- Roof of a 249 g folding camera drone, also covering its rear hinges. 500,000 a year.
- Datum: x sideways, y to the tail, z up; mm.
- Seam with the lower body (y, z): (−59.5, 38), (−36, 39.8), (−5, 41.8), (33, 42.4), (36, 38.1), (80, 42). Ahead of y −59.5 it runs across the nose (±x, z): (7.4, 34.7), (17.5, 40.4), (22.5, 40.4), (24.4, 38).
- 1.7 mm thread-forming screws from below, seats at (±19.3, −57.2, 33) and (±10.8, 58.6, 42.6).
- Carries a satellite antenna's board at (±13, −14, 43) and an upward camera at (±7.6, −35, 42); lens 7.2, bezel 11.2.
- Button 12 × 5.6 at y 63.3; four lamps, 3.7 apart, at y 58.4.
- Steadies each rear arm's 6.8 mm spigot at (±31, 56.5, 39.7), leaning 5° to the nose; 12 N sideways.
- Folded rear arms: x 27 to 35, top at z 38.7 (y 49) and 40.6 (y 35).
- Battery top at z 34.3, y 19 to 27; must not lift.
- Warm air leaves near the tail.

The antenna underneath has to see the sky, so the roof is plastic: PC-ABS, injection moulded, with 1.05 mm walls to save mass.

All screws come from below, so the outside stays clean. Their bosses are 3.7 mm across with 1.3 mm holes, and are drafted to leave the core. Four tabs reach 1.2 mm or more below the seam, inside the lower body's wall, and limit how far the thin rim can spring outward.

Two wings carry the roof out over the rear hinges. Each has a socket about 7.3 mm wide, which leaves the spigot some 0.2 mm all round to turn. The rim is notched under each wing's front edge, because the folded arm rises above the seam there. A 1 mm fin ends 0.2 mm above the battery and holds it down.

Six vents let the warm air out. They lie in fields dished by 0.3 mm, and the wall follows the dish inside, but only down to z 44. Along each field's outer edge the wing's roof is lower, and the wall thins there from 1.05 to 0.75 mm: the backing must reach down to z 43.3 before the mould is cut. A small notch on each side lets a tool prise the shell off.

The part in FreeCAD (millimetres):

```python
"""Top shell."""

import math
import FreeCAD as App
import Part
from FreeCAD import Vector

WALL = 1.05  # shells and covers
COVE = 0.6
SHUT_OFF = 3  # the lean of a window's edge, where the mould's halves close on each other
SEAM = 0.1
PILOT = 1.3
BOSS = 3.7
HULL = [
    (-67.6, 30.4, 7, 8.5, 32.8, 7, 34.4, 3.5, 34.6),
    (-66.8, 28.2, 13, 15.5, 33.8, 13.5, 36.6, 6, 36.7),
    (-64.8, 27, 19.8, 22.4, 36, 20.6, 40, 9, 39.4),
    (-61, 26.6, 23.2, 25.2, 38, 23, 42.4, 11, 41.8),
    (-55, 26.5, 24.6, 26.8, 38.6, 23.8, 43.7, 12.5, 44),
    (-49, 25.8, 25.2, 27.8, 39, 24.5, 44.4, 13.5, 45.5),
    (-41, 15, 24, 28.6, 39.6, 25.2, 45, 14.3, 46.9),
    (-31, 1, 22.4, 29.1, 40.2, 25.8, 45.6, 15, 48),
    (-24, -0.6, 22.2, 29.2, 40.7, 26, 46, 15.3, 48.5),
    (0, 0.6, 22, 28.6, 42, 25.6, 46.8, 15.8, 49.4),
    (18, 1.6, 21.9, 27.5, 42.4, 24.4, 47, 15.5, 49.6),
    (33, 2.2, 21.9, 26.3, 42.2, 23.2, 46.4, 14.5, 49.5),
    (48, 2.4, 22.1, 25.1, 41, 22.4, 45.7, 13.3, 49.2),
    (63, 2.4, 22.3, 24.3, 42.2, 19.4, 45.4, 12.5, 48.4),
    (68.5, 3.4, 19, 20.5, 42, 16, 44.7, 11.5, 47),
    (70.5, 5, 14, 15, 41.6, 12, 43.4, 9, 44.2),
]
TOP_SEAM = [(-59.5, 38), (-36, 39.8), (-5, 41.8), (33, 42.4), (36, 38.1), (80, 42)]  # y, z
BROW_SEAM = [(7.4, 34.7), (17.5, 40.4), (22.5, 40.4), (24.4, 38)]  # x, z across the nose
PRY_NOTCH = (-12, -7, 42.9)  # in the top shell's rim: y0, y1, z
VENTS = [[(15.7, 36, 1.2), (18, 35.8, 1.5), (24.2, 42, 2), (23.9, 48.4, 0.8), (15.3, 41.4, 0.8)],
         [(15.2, 43.5, 0.8), (23.8, 50.5, 0.8), (23.6, 54.2, 1.5), (21.6, 56.3, 0.8), (14.9, 50.4, 0.8)],
         [(14.8, 52.5, 0.6), (20.6, 57.6, 0.8), (14.5, 60, 0.8)]]  # x, y, corner radius
VENT_FIELD, VENT_DISH = [(14.7, 34.6, 1.5), (18.6, 34.4, 2), (25.3, 41.4, 2), (24.7, 55, 2), (21.6, 59, 1.5), (13.5, 61.6, 0.8)], 0.3
BUTTON_Y, BUTTON_SIZE = 63.3, (12, 5.6)
LAMPS, LAMP_D = [(3.7 * (k - 1.5), 58.4) for k in range(4)], 1
FISHEYE_Y = -35
BEZEL_D = 11.2
BEZEL_Z = 46.2
FISHEYE_D = 7.2
FISHEYE_SCREW, FISHEYE_Z = (7.6, FISHEYE_Y), 42
NOSE_SCREW, NOSE_POST = (19.3, -57.2), 33
TAIL_SCREW = (10.8, 58.6)
SHELL_TABS = [(27, -30), (25, 26)]
REAR_AT = (31, 57.5, 28.3)
REAR_LEAN = 5
BARREL_H = 11.4
SPIGOT_D = 6.8
WING = [(21, 29, 0), (37.7, 51, 6), (37.7, 62.5, 5), (12, 70, 0)]  # x, y, corner radius
WING_Z, WING_SLOPE = 47.6, 6.5  # the wings' top, carried on to the centre line
PACK_END = 78
PACK_Z = 24.7
PACK_H = 20.2
PACK_DRAFT = 0.55
PACK_WALL = 0.9
PACK_FIN = (19, 27)
SATELLITE_Z = 42.2
SATELLITE_SCREW = (13, -14)
KEY_BOARD_Z = 41.8
THIN_BOARD = 0.8


def tan(degrees):
    return math.tan(math.radians(degrees))


REAR_HINGE = App.Placement(Vector(*REAR_AT), App.Rotation(Vector(1, 0, 0), REAR_LEAN))
LEVEL = App.Rotation()  # profiles in x and y
ACROSS = App.Rotation(Vector(1, 1, 1), 120)  # profiles in y and z
FACING = App.Rotation(Vector(1, 0, 0), 90)  # profiles in x and z; the normal points to the nose


def both(points):
    """Points on the left, with their mirror images."""
    return [(side * p[0], *p[1:]) for p in points for side in (1, -1)]


def whole(half):
    """A symmetrical outline from its left half."""
    return [*half, *[(-p[0], *p[1:]) for p in reversed(half)]]


def pair(shape):
    return [shape, shape.mirror(Vector(0, 0, 0), Vector(1, 0, 0))]


def inset(points, by):
    """An outline of (x, y, corner radius) drawn in by that much."""
    corners = [Vector(p[0], p[1], 0) for p in points]
    turn = math.copysign(1, sum(a.cross(b).z for a, b in zip(corners, corners[1:] + corners[:1])))
    out = []
    for k, p in enumerate(points):
        a = (corners[k] - corners[k - 1]).normalize()
        b = (corners[(k + 1) % len(points)] - corners[k]).normalize()
        moved = corners[k] + Vector(-(a.y + b.y), a.x + b.x, 0) * (turn * by / (1 + a.dot(b)))
        radius = p[2] if len(p) > 2 else 0
        out.append((moved.x, moved.y, max(radius - by * math.copysign(1, turn * a.cross(b).z), 0.2) if radius else 0))
    return out


def outline(points, height, plane=LEVEL):
    """A wire at that height over the plane from corners (x, y) or (x, y, radius)."""
    corners, runs = [plane.multVec(Vector(p[0], p[1], height)) for p in points], []
    for k, p in enumerate(points):
        radius = p[2] if len(p) > 2 else 0
        if not radius:
            runs.append([corners[k]])
            continue
        a = (corners[k - 1] - corners[k]).normalize()
        b = (corners[(k + 1) % len(points)] - corners[k]).normalize()
        half = a.getAngle(b) / 2
        reach = radius / math.tan(half)
        middle = corners[k] + (a + b).normalize() * (radius / math.sin(half) - radius)
        runs.append([corners[k] + a * reach, middle, corners[k] + b * reach])
    edges = []
    for run, following in zip(runs, runs[1:] + runs[:1]):
        if len(run) == 3:
            edges.append(Part.Arc(*run).toShape())
        edges.append(Part.LineSegment(run[-1], following[0]).toShape())
    return Part.Wire(edges)


def oblong(x0, x1, y0, y1, radius=0):
    return [(x0, y0, radius), (x1, y0, radius), (x1, y1, radius), (x0, y1, radius)]


def prism(points, start, end, draft=0, plane=LEVEL):
    """An outline carried from start to end along the plane's normal, narrowing by the draft."""
    if not draft:
        return Part.Face(outline(points, start, plane)).extrude(plane.multVec(Vector(0, 0, end - start)))
    narrow = inset(points, abs(end - start) * tan(draft))
    return Part.makeLoft([outline(points, start, plane), outline(narrow, end, plane)], True, True)


def peg(start, end, d, draft=0):
    """A round pin, boss or hole from start to end, narrowing by the draft."""
    start = Vector(start)
    way = Vector(end) - start
    if draft:
        return Part.makeCone(d / 2, d / 2 - way.Length * tan(draft), way.Length, start, way)
    return Part.makeCylinder(d / 2, way.Length, start, way)


def pegs(spots, start, end, d, draft=0):
    return [peg((x, y, start), (x, y, end), d, draft) for x, y in spots]


def blend(rows, count):
    """Rows at even steps, on curves that pass through the given ones and never overshoot them."""
    steps = [math.hypot(b[0] - a[0], max(abs(v - u) for u, v in zip(a[1:], b[1:]))) for a, b in zip(rows, rows[1:])]
    rates = [[(v - u) / h for u, v in zip(a, b)] for a, b, h in zip(rows, rows[1:], steps)]
    slopes = [rates[0], *([2 * p * q / (p + q) if p * q > 0 else 0 for p, q in zip(a, b)] for a, b in zip(rates, rates[1:])), rates[-1]]
    out = []
    for i in range(count):
        s, k = i * sum(steps) / (count - 1), 0
        while k < len(steps) - 1 and s > steps[k]:
            s, k = s - steps[k], k + 1
        t, h = s / steps[k], steps[k]
        out.append([(1 + 2 * t) * (1 - t) ** 2 * a + t * (1 - t) ** 2 * h * p + t * t * (3 - 2 * t) * b + t * t * (t - 1) * h * q for a, b, p, q in zip(rows[k], rows[k + 1], slopes[k], slopes[k + 1])])
    return out


def ring(points, arcs):
    """A smooth closed curve inside its control points, in so many arcs; these meet in the middle of straight runs."""
    step, closed = len(points) // arcs, [*points, points[0]]
    knots, mults = [float(k) for k in range(step - 1)], [4, *[1] * (step - 3), 4]
    edges = []
    for k in range(0, len(points), step):
        curve = Part.BSplineCurve()
        curve.buildFromPolesMultsKnots(closed[k:k + step + 1], mults, knots, False, 3)
        edges.append(curve.toShape())
    return Part.Wire(edges)


def eased(corners, reach):
    """Control points that round each corner of an open chain over its reach."""
    out = [corners[0]]
    for before, corner, after, r in zip(corners, corners[1:], corners[2:], reach):
        out += [corner + (before - corner) * min(r / (before - corner).Length, 0.45), corner, corner + (after - corner) * min(r / (after - corner).Length, 0.45)]
    return out


def flowing(sections, arcs=2):
    return Part.makeLoft([ring(points, arcs) for points in sections], True, False, False, 8)


def hull(wall=0.0):
    """The body's outer shape, or the room inside a wall."""
    sections = []
    for y, belly, keel, wide, high, roof, eave, spine, crown in blend(HULL, 56):
        chain = whole([(keel, belly), (wide, high), (roof, eave), (spine, crown - (crown - eave) * 0.1), (spine * 0.8, crown)])
        half = [Vector(p[0], 0, p[1]) for p in inset(chain, min(wall, (crown - belly) / 4))[:5]]
        left = eased([Vector(0, 0, half[0].z), *half, Vector(0, 0, half[4].z)], [min(4.6, 2 + (high - belly) / 10) - wall * 0.6, 1.4, 1.6, 1, 8])
        ends = wall * (max(0, min(1, (-y - 52) / 14)) - max(0, min(1, (y - 60) / 9)))
        sections.append([Vector(p.x, y + ends, p.z) for p in [*left, Vector(0, 0, half[4].z), *(Vector(-p.x, 0, p.z) for p in left[:0:-1])]])
    return flowing(sections)


def wing(wall=0.0):
    """Both wings of the top shell, over the rear hinges."""
    roof = [(-45, 30), (45, 30), (45, WING_Z - wall - 45 * tan(WING_SLOPE)), (0, WING_Z - wall), (-45, WING_Z - wall - 45 * tan(WING_SLOPE))]
    wings = prism(inset(whole(WING), wall), 37, 52, 4).common(prism(roof, -80, 0, plane=FACING))
    rim = [e for e in wings.Edges if e.BoundBox.ZMin > 42 - wall and abs(e.CenterOfMass.x) > 1 and e.CenterOfMass.y > 30 + wall]
    if not wall:
        return wings.makeFillet(1.1, [e for e in rim if abs(e.CenterOfMass.x) > 18])
    if wall == WALL:
        return wings.makeFillet(COVE, rim)
    return wings


def over_top_seam(gap=0.0):
    """All that lies above the seam of the top shell."""
    (y0, z0), (y1, z1) = TOP_SEAM[0], TOP_SEAM[-1]
    side = prism([*((y, z + gap) for y, z in TOP_SEAM), (y1 + 40, z1 + gap), (y1 + 40, 90), (y0, 90)], -90, 90, plane=ACROSS)
    nose = prism(whole([*((x - gap / 2, z + gap) for x, z in BROW_SEAM), (90, z0 + gap), (90, 90)]), -y0, 120, plane=FACING)
    return side.fuse(nose).removeSplitter()


def shell_room(wall=WALL):
    return hull(wall).fuse(wing(wall))


def shell_openings():
    """Vents, lamps, and the openings for the button and the fisheye."""
    vents = [prism(vent, 51, 42.5, 1) for vent in VENTS]
    button = prism(oblong(-BUTTON_SIZE[0] / 2 - 0.2, BUTTON_SIZE[0] / 2 + 0.2, BUTTON_Y - BUTTON_SIZE[1] / 2 - 0.2, BUTTON_Y + BUTTON_SIZE[1] / 2 + 0.2, 1.2), 45.5, 51)
    seat = peg((0, FISHEYE_Y, BEZEL_Z), (0, FISHEYE_Y, 51), BEZEL_D + 0.1)
    fisheye = peg((0, FISHEYE_Y, 44), (0, FISHEYE_Y, 51), FISHEYE_D + 0.2)
    well = prism(oblong(-1.1, 1.1, FISHEYE_Y, FISHEYE_Y + BEZEL_D / 2 - 0.1, 0.6), 44, BEZEL_Z + 0.1)  # in the bezel's seat, for its gate's vestige
    return [*(v for vent in vents for v in pair(vent)), button, seat.fuse([fisheye, well]), *pegs(LAMPS, 46.5, 51, LAMP_D)]


def rim_notches():
    """Under each wing's front edge, where a folded rear arm rises; and one each side to prise the shell off."""
    y0, y1, z = PRY_NOTCH
    rise = prism([(30, 36), (52, 36), (52, 39.4), (48, 40.6), (34, 42.2), (30, 42.2)], 20, 45, plane=ACROSS)
    rise = rise.common(prism(oblong(26.7, 50, 33.7, 60), 36, 43, SHUT_OFF))
    return [*pair(rise), *pair(prism(oblong(26, 36, y0, y1), 40, z, 3))]


def make_top_shell():
    above = over_top_seam(SEAM)
    mid_wall = hull(WALL / 2)
    shell = hull().fuse(wing()).common(above).cut(shell_room())

    # bosses, tabs, a fin that holds the battery down, and the sockets of the rear hinges
    bosses = [(NOSE_SCREW, NOSE_POST, 5.4), (TAIL_SCREW, KEY_BOARD_Z + THIN_BOARD, 4.4), (SATELLITE_SCREW, SATELLITE_Z + THIN_BOARD, 4.3), (FISHEYE_SCREW, FISHEYE_Z, 4.1)]
    inside = [boss for spot, z, _ in bosses for boss in pegs(both([spot]), z, 51, BOSS, -0.7)]
    inside += [tab for x, y in SHELL_TABS for tab in pair(prism(oblong(x - WALL, x, y - 3, y + 3), 38.8, 48, -0.6))]
    inside.append(prism(oblong(-0.5, 0.5, *PACK_FIN), pack_over(PACK_FIN[1]), 51, -0.6))
    shell = shell.fuse([feature.common(mid_wall) for feature in inside])
    dish = prism(inset(VENT_FIELD, -0.4), 44, 51, -1).common(shell_room(WALL / 2)).cut(shell_room(WALL + VENT_DISH))
    shell = shell.fuse(pair(dish))  # above z 44 the wall follows the vents' dish
    shell = shell.fuse(peg((0, FISHEYE_Y, BEZEL_Z - WALL), (0, FISHEYE_Y, 50), BEZEL_D + 2.4, -2).common(mid_wall))
    socket = REAR_HINGE.multVec(Vector(0, 0, BARREL_H))
    shell = shell.fuse(pair(peg(socket - Vector(0, 0, 2), socket + Vector(0, 0, 6), SPIGOT_D + 2.7, -1).common(wing(WALL / 2)).common(above)))
    shell = shell.cut(pair(peg(socket - Vector(0, 0, 1), socket + Vector(0, 0, 3.1), SPIGOT_D + 0.5, 1)))
    shell = shell.cut([hole for spot, z, depth in bosses for hole in pegs(both([spot]), z, z + depth, PILOT)])

    shell = shell.cut(pair(prism(VENT_FIELD, 51, 44, 1).cut(shell_room(VENT_DISH))))
    shell = shell.cut(shell_openings())
    shell = shell.cut(rim_notches())
    return shell.removeSplitter()


PACK_REAR = PACK_END - PACK_WALL


def pack_under(y):
    return PACK_Z - PACK_H / 2 + (PACK_REAR - y) * tan(PACK_DRAFT)


def pack_over(y):
    """The height of a guide above the battery."""
    return 2 * PACK_Z - pack_under(y) + 0.2


result = make_top_shell()
Part.show(result)
```
